This piece is the upright of an I-shaped beam and carries everything bolted to its sides.

- Datum: bench level at the beam's motor end; y along the 400 mm beam, z up.
- Flanges lie at z = 0 to 6 and 43 to 49. Their mortises are 10.2 x 12.2 mm, at y = 15 to 395 in steps of 20. A carriage slides over the upper face, so nothing may stand above it, even if a sheet is 0.4 mm thin.
- Base screws: M4, upward on the centreline at y = 45 to 365 in steps of 40. Nuts are 7 across flats and 3.2 high.
- End plates: M3 screws at y = 15, 35, 375 and 395, z = 17, which must also locate the plates.
- Accessories: M5 at 20 mm pitch, nuts 8 across flats.
- Each end plate is pulled inward with 88 N at a motor stall; a hand may push outward at either end with 150 N.
- Indoors; 20 needed a year.

The mortises call for a 12 mm sheet, so the web is one piece of plywood. The laser cuts the outline, slots and hexagons; the round holes are drilled.

The body is 37 mm high between the flanges. The tabs bring it to 48 against the beam's 49, so each ends 0.5 mm below the flange's face and stays below it in a thin sheet. Their corners have 0.5 mm lead-ins, because the twenty tabs of an edge must start together.

Each M4 nut slides in from the side through a slot 7.4 x 3.5 mm, crossed by a 4.2 mm stem for the screw. The same slots run along both edges.

Two rows, 15 mm apart, take accessories. The lower row has 5 mm holes, except for four 3.1 mm ones where M3 screws act as dowels. The upper row has hexagons 8.5 across, in which an M5 nut cannot turn. They go right through, so a nut inside one has no wood to pull against: to clamp a part to the web, the nut must sit outside, on a wide washer. The last is round: a hexagon there would leave 0.1 mm of wood at the end.

The model, in FreeCAD:

```python
"""Web. The beam's upright, with a grid for attachments and nut slots in line with the flanges' holes.

Drawn flat: X is the brief's y, Y is its z less 24.5 (half the beam's height), and Z runs through the sheet.
"""

import math

import FreeCAD as App
import Part
from FreeCAD import Vector

PLY = 6
WEB_PLY = 12
M3_CLOSE = 3.1
BEAM_LENGTH = 400
WEB_HEIGHT = 37
PITCH = 20
TAB = 10
TAB_SINK = 0.5  # the tabs end below the flanges' faces even in a thin sheet
TAB_LEAD = 0.5  # lead-in on the tabs' corners
GRID_HOLE = 5
ROW_GAP = 15
HEXAGON = 8.5  # across flats, for ISO 4032 M5 nuts
NUT_SLOT_WIDTH = 7.4  # for ISO 4032 M4 nuts
NUT_SLOT_HEIGHT = 3.5
NUT_SLOT_FROM_EDGE = 4
STEM_WIDTH = 4.2
STEM_DEPTH = 8
BEAM_HEIGHT = WEB_HEIGHT + 2 * PLY
BAYS = BEAM_LENGTH // PITCH
TABS_Y = [(k + 1) * PITCH - TAB / 2 for k in range(BAYS)]
HOLES_Y = [y - PITCH / 2 for y in TABS_Y]
NUT_SLOTS_Y = HOLES_Y[2::2]
MOTOR_PLATE_HOLES_Y = TABS_Y[:2]
IDLER_PLATE_HOLES_Y = TABS_Y[-2:]
PLATE_SCREWS_Y = MOTOR_PLATE_HOLES_Y + IDLER_PLATE_HOLES_Y


def prism(points):
    """A closed outline through the sheet."""
    wire = Part.makePolygon([Vector(x, y, 0) for x, y in points + points[:1]])
    return Part.Face(wire).extrude(Vector(0, 0, WEB_PLY))


def block(x, y, width, height):
    """A rectangle centred on x, y, through the sheet."""
    return Part.makeBox(width, height, WEB_PLY, Vector(x - width / 2, y - height / 2, 0))


def tab(x):
    """A pair of tabs, one on each edge, with their corners chamfered."""
    w = TAB / 2
    h = BEAM_HEIGHT / 2 - TAB_SINK
    return prism([
        (x - w, -h + TAB_LEAD),
        (x - w + TAB_LEAD, -h),
        (x + w - TAB_LEAD, -h),
        (x + w, -h + TAB_LEAD),
        (x + w, h - TAB_LEAD),
        (x + w - TAB_LEAD, h),
        (x - w + TAB_LEAD, h),
        (x - w, h - TAB_LEAD),
    ])


def hole(x, y, diameter):
    return Part.makeCylinder(diameter / 2, WEB_PLY, Vector(x, y, 0))


def hexagon(x, y):
    r = HEXAGON / math.sqrt(3)
    angles = [math.radians(60 * k) for k in range(6)]
    return prism([(x + r * math.cos(a), y + r * math.sin(a)) for a in angles])


web = Part.makeBox(BEAM_LENGTH, WEB_HEIGHT, WEB_PLY, Vector(0, -WEB_HEIGHT / 2, 0))
web = web.multiFuse([tab(y) for y in TABS_Y]).removeSplitter()

cutters = [hole(y, -ROW_GAP / 2, GRID_HOLE) for y in TABS_Y if y not in PLATE_SCREWS_Y]
cutters += [hole(y, -ROW_GAP / 2, M3_CLOSE) for y in PLATE_SCREWS_Y]  # close holes locate the end plates
cutters += [hexagon(y, ROW_GAP / 2) for y in TABS_Y[:-1]]
cutters.append(hole(TABS_Y[-1], ROW_GAP / 2, GRID_HOLE))  # round where a hexagon would break out
for edge in (-1, 1):  # the slots of the lower and upper edges
    for y in NUT_SLOTS_Y:
        stem = block(y, edge * (WEB_HEIGHT - STEM_DEPTH) / 2, STEM_WIDTH, STEM_DEPTH)
        nut = block(y, edge * (WEB_HEIGHT / 2 - NUT_SLOT_FROM_EDGE), NUT_SLOT_WIDTH, NUT_SLOT_HEIGHT)
        cutters.append(stem.fuse(nut).removeSplitter())

result = web.cut(cutters).removeSplitter()
Part.show(result)
```
